On a spraying drone, the two front legs are 25 mm round tubes that splay outward by 10 degrees toward the ground. This part ties them together so that they can't spread in a hard landing. It lies level against the rear of both legs, where their axes are 356.1 mm apart. At each of those points a 7 mm sleeve round an M5 bolt runs fore and aft through the leg and on through this part. A 3 g landing with sliding feet puts up to 750 N along it, as push or pull. It gets wet with pesticide and is hosed down; 10,000 are needed a year.

The load runs mainly along the part, so a plain straight tube does the job. I choose 15 mm square 6061-T6 with 1.5 mm walls, sawn to 376 mm and drilled in a jig. A square tube gives each round leg a flat to bear on, and the drill a flat to start on. No ends need flattening or welding.

The holes are 7.1 mm, for the 7 mm sleeves, which let the bolts be tightened without crushing the walls. Each lies about 10 mm from the tube's end. The legs' axes lie 20 mm in front of this tube's, so the push also bends it, by up to 750 × 0.02 = 15 N m. At a hole some 54 mm² and a section modulus of about 160 mm³ remain, so the stress is 750 / 54 + 15,000 / 160 = 108 MPa. The alloy yields at about 240 MPa. Powder coat protects it from the spray. The holes are plugged while it is coated, since 0.06 mm of powder on their walls would narrow them to 6.98 mm and keep the sleeves out.

The model, in CadQuery:

```python
"""Cross brace."""

from math import radians, tan
import cadquery as cq

SIDES = (1, -1)
CROSS_HOLE = 7.1
SKID_D = 25
SKID_X = 215
SKID_SPLAY = 10
FOOT_WALL = 2
BRACE_Z, BRACE_SIZE, BRACE_WALL, BRACE_LENGTH = 224, 15, 1.5, 376

BRACE_BOLT_X = SKID_X - (BRACE_Z - SKID_D / 2 - FOOT_WALL) * tan(radians(SKID_SPLAY))

bore = (
    cq.Workplane("XY")
    .box(BRACE_LENGTH, BRACE_SIZE - 2 * BRACE_WALL, BRACE_SIZE - 2 * BRACE_WALL)
    .edges("|X")
    .fillet(BRACE_WALL)
)

brace = (
    cq.Workplane("XY")
    .box(BRACE_LENGTH, BRACE_SIZE, BRACE_SIZE)
    .edges("|X")
    .fillet(2 * BRACE_WALL)
    .cut(bore)
    .faces(">Y")
    .workplane(origin=(0, 0, 0))
    .pushPoints([(side * BRACE_BOLT_X, 0) for side in SIDES])
    .hole(CROSS_HOLE)
)

result = brace
```
